- 100,000 a year, for a small vise that clamps to a table edge. This screw presses a pad up against the table's underside.
- Datum: the tabletop, measured downward.
- Frame: tapped M8 x 1.25 lug from 38.5 to 47 mm.
- Tables are 10 to 30 mm thick. For packing, the pad winds up to 0.1 mm from the datum.
- Pad: a dish, rim up, 3 mm deep overall. Floor 1.5 mm thick, flat for 7 mm across, with a 4.8 mm hole. It must stay on the screw, turn freely, and alone touch the table.
- Handle: a sliding 3.5 mm bar, its ends pinched to 4.4 mm once in place.
- Load: 1.1 N m of torque, 800 N of thrust.
- Assembly has small bench presses. Indoor use, hand sweat.

With the pad fully up, its underside is 3.1 mm below the datum and the lug ends at 47. A length of 46.5 mm from shoulder to head leaves the head 2.6 mm clear of the lug.

The shoulder carries the thrust. Between the pad's hole and the thread's chamfer it has 16 mm², so 800 N presses at 50 MPa. A 4.5 mm pin passes through the pad. It is solid for 1.7 mm, which gives the 1.5 mm floor 0.2 mm of play, and only its thin hollow end beyond that is flared, to 6 mm. A press can therefore fix the pad without locking it. The flare ends 2.45 mm above the shoulder, below the pad's rim.

Flaring needs soft steel, so I use C10C, formed in a three-die header, thread rolled, cross-drilled and nickel plated. The 9.5 mm head has a 3.8 mm hole, too small for the bar's pinched ends.

The model, in OpenSCAD:

```openscad
// Clamp screw, drawn head up, so upside down from its place in the vise; z = 0 is the head's underside, not the tabletop.

$fn = 96;

THREAD = 8;
PITCH = 1.25;
ROLL_D = THREAD - 0.65 * PITCH;
HEAD_L = 9.5;
HEAD_R = 1.2;
HEAD_EDGE = 0.3;
NECK_R = 0.2;
TIP_CHAMFER = 0.7;
CLAMP_HEAD_D = 9.5;
CLAMP_SCREW_L = 46.5;
CLAMP_THREAD_L = 44.5;
// the pad turns on a solid pin with a hollow end
PIN_D = 4.5;
PIN_WALL = 0.5;
PAD_PLAY = 0.2;
// only that thin end is spread, inside the pad
FLARE_D = 6;
FLARE_H = 0.75;
PAD_T = 1.5;
BAR_HOLE = 3.8;

flared = true;

// Points of an arc about c, from angle a to angle b.
function arc(c, r, a, b) =
    let (n = ceil($fn * abs(b - a) / 360))
    [for (i = [0:n]) let (t = a + (b - a) * i / n) c + r * [cos(t), sin(t)]];

// Volume of a closed profile turned about z.
function turned_volume(p) =
    let (terms = [for (i = [0:len(p) - 1])
        let (a = p[i], b = p[(i + 1) % len(p)])
        (b.y - a.y) * (a.x * a.x + a.x * b.x + b.x * b.x)])
    abs(terms * [for (t = terms) 1]) * PI / 3;

// Corners of a rolled thread, from its run-out to its chamfered tip.
function threaded(tip, length) = [
    [ROLL_D / 2, tip + length],
    [THREAD / 2, tip + length],
    [THREAD / 2, tip + TIP_CHAMFER],
    [THREAD / 2 - TIP_CHAMFER, tip]
];

// Corners of the clamp screw's pin; its hollow end starts clear of the pad, and keeps its volume as it is flared.
function pad_pin(flared) =
    let (
        r = PIN_D / 2,
        bore = PIN_D / 2 - PIN_WALL,
        bore_floor = -CLAMP_SCREW_L - PAD_T - PAD_PLAY,
        lip = [
            [r, bore_floor],
            [FLARE_D / 2, bore_floor - FLARE_H + PIN_WALL / 2],
            [FLARE_D / 2 - PIN_WALL / 2, bore_floor - FLARE_H],
            [bore, bore_floor]
        ],
        tip = bore_floor - turned_volume(lip) / (PI * (r * r - bore * bore))
    )
    concat(
        [[r, -CLAMP_SCREW_L]],
        flared ? lip : [[r, tip], [bore, tip], [bore, bore_floor]],
        [[0, bore_floor]]
    );

// The screw is turned about z; the underside of its head lies at z = 0
module turned() {
    rotate_extrude()
        polygon(concat(
            [[0, HEAD_L]],
            arc([CLAMP_HEAD_D / 2 - HEAD_R, HEAD_L - HEAD_R], HEAD_R, 90, 0),
            arc([CLAMP_HEAD_D / 2 - HEAD_EDGE, HEAD_EDGE], HEAD_EDGE, 0, -90),
            arc([ROLL_D / 2 + NECK_R, -NECK_R], NECK_R, 90, 180),
            threaded(-CLAMP_SCREW_L, CLAMP_THREAD_L),
            pad_pin(flared)
        ));
}

// The cross hole for its bar, along x
module bar_hole() {
    translate([0, 0, HEAD_L / 2])
        rotate([0, 90, 0])
            cylinder(d = BAR_HOLE, h = 2 * CLAMP_HEAD_D, center = true);
}

difference() {
    turned();
    bar_hole();
}
```
